A robot arm stands on a cast base whose round column is split into a front and a rear half. A band dresses the top of this column. Heights are from the bench, distances from the column's axis.

- Column radius: 56.7 at 85 high, 55.4 at 106, 55 from 118 up. Behind, a hump runs into it: about 60 at 106, 55 at 118. At 106 its two corners, some 30 to either side, reach about 65.
- The next link turns above 140 and must not be touched.
- Cover four screw recesses about 10 across at 122.5 high; a fitter must get at them without tools for the band.
- Leave a badge 38 across visible, in front, centred at 110.
- Mark the arm's zero, in front at the top.
- Stow a release key crosswise behind, centred at 122 high and 70 back. Its blade is a trapezoid, 7.5 wide at the foot, 3.5 thick, flanks at 10°.
- Indoor use, knocks; 2,000 a year.

The band has to stay on two casting halves, yet come away by hand. A stretched ring does both, so I mould it in EPDM rubber. At the top its bore has a radius of 54.2 on a column of 55, a stretch of 1.5%, and lower down it roughly follows the flare and the hump, and the rubber gives way over the hump's corners.

It runs from 106 to 139.6, which covers the screw recesses and stays below the turning link. The badge reaches down to 91, so in front the band drops to 85 in a tapered tab that closes round the 38 mm window. A V-notch in the top edge marks zero.

Behind, a lug grows out of the band to 77 from the axis. The key's slot runs right through it and is 0.1 smaller than the blade on every side, so the rubber grips the key without a catch. The lug tapers by 3° to leave the mould.

CAD program (build123d, mm):

```python
"""Base band."""

from functools import cache
from math import radians, tan
from typing import NamedTuple
from build123d import *

SHOULDER_HEIGHT = 333
SHOULDER_COLUMN = 193
BASE_HEIGHT = SHOULDER_HEIGHT - SHOULDER_COLUMN
JOINT_GAP = 0.4
BAND_BOTTOM, BAND_TAB, BADGE_HEIGHT, BADGE_DIA = 106, 85, 110, 38
BLADE_WIDTH = 7.5
BLADE_THICK = 3.5
BLADE_LENGTH = 66
BLADE_DRAFT = 10
HOLDER, HOLDER_TOP, HOLDER_KEY, HOLDER_GRIP = ((-50, 30), (-77, 17)), 136, (-68.5, 25, 122), 0.1  # the band's lug, and the root of the blade in it
X, Y, Z = Vector(1, 0, 0), Vector(0, 1, 0), Vector(0, 0, 1)


def slab(x, y, z):
    return Solid.make_box(*(abs(b - a) for a, b in (x, y, z)), Plane((min(x), min(y), min(z))))


def prism(plane, corners, length, radius=0):
    """An outline on a plane, extruded along its normal."""
    with BuildPart() as part:
        with BuildSketch(plane) as outline:
            Polygon(*corners, align=None)
            if radius:
                fillet(outline.vertices(), radius)
        extrude(amount=length, dir=plane.z_dir)
    return part.part.solid()


def both_sides(points):
    """Points (x, y) and their mirror images, in order round an outline."""
    return [*points, *((x, -y) for x, y in reversed(points))]


class Moulding(NamedTuple):
    """A hollow body: what lies both in outside and in upper (the zone it covers), less the room."""

    outside: Solid
    room: Solid
    upper: Solid


def hollowed(body):
    with BuildPart() as part:
        add(body.outside)
        add(body.upper, mode=Mode.INTERSECT)
        add(body.room, mode=Mode.SUBTRACT)
    return part.part


def band_loft(rows):
    """Ovals (z, front, rear, half width), ruled."""
    with BuildPart() as part:
        for z, front, rear, half in rows:
            with BuildSketch(Plane.XY.offset(z)), Locations(((front - rear) / 2, 0)):
                Ellipse((front + rear) / 2, half)
        loft(ruled=True)
    return part.part.solid()


BAND_OUTSIDE = ((BAND_TAB - 1, 60.5, 75, 62.5), (BASE_HEIGHT - JOINT_GAP, 58, 62, 58))
BAND_INSIDE = ((BAND_TAB - 3, 57, 72, 60), (BAND_BOTTOM, 55.4, 63, 57), (118, 54.6, 55, 54.7), (BASE_HEIGHT + 2, 54.2, 54.3, 54.2))  # it is stretched over the column


@cache
def base_band_body():
    """It reaches down in front, round the window for the badge; a notch marks the arm's zero, and a lug behind holds the unlocking key."""
    cone, lug = band_loft(BAND_OUTSIDE), prism(Plane.XY.offset(BAND_BOTTOM - 1), both_sides(HOLDER), 1, 4).faces().sort_by(Axis.Z)[0]
    with BuildPart() as zone:
        with BuildSketch(Plane.YZ) as front:
            Polygon(*((y, z) for z, y in both_sides(((200, 100), (BAND_BOTTOM, 100), (BAND_BOTTOM, 29), (BAND_TAB, 17)))), align=None)
            fillet(front.vertices().filter_by(lambda v: abs(v.X) < 30), 8)
        extrude(amount=100, dir=X)
        add(slab((-100, 0), (-100, 100), (BAND_BOTTOM, 200)))
    with BuildPart() as outside:
        add(cone)
        extrude(lug, HOLDER_TOP - BAND_BOTTOM + 1, dir=Z, taper=3)
        with BuildSketch(Plane.YZ):
            with Locations((0, BADGE_HEIGHT)):
                Circle(BADGE_DIA / 2)
            Polygon((0, BASE_HEIGHT - 5), (7, BASE_HEIGHT + 1), (-7, BASE_HEIGHT + 1), align=None)
        extrude(amount=80, dir=X, mode=Mode.SUBTRACT)
    return Moulding(outside.part, band_loft(BAND_INSIDE), zone.part)


KEY_PLANE = Plane(HOLDER_KEY, -Y, -X)


def blade(start, end, grow=0):
    """The key's trapezoid section, along x, on z = 0."""
    foot, head = BLADE_WIDTH / 2 + grow, BLADE_WIDTH / 2 - BLADE_THICK * tan(radians(BLADE_DRAFT)) + grow
    return prism(Plane.YZ.offset(start), ((foot, -grow), (head, BLADE_THICK + grow), (-head, BLADE_THICK + grow), (-foot, -grow)), end - start)


def holder_slot():
    return KEY_PLANE.location * blade(-80, BLADE_LENGTH, -HOLDER_GRIP)


def drilled(blank, *holes):
    with BuildPart() as part:
        add(blank)
        for group in (group for group in holes if group != []):
            add(group, mode=Mode.SUBTRACT)
    return part.part


result = drilled(hollowed(base_band_body()), holder_slot())
```
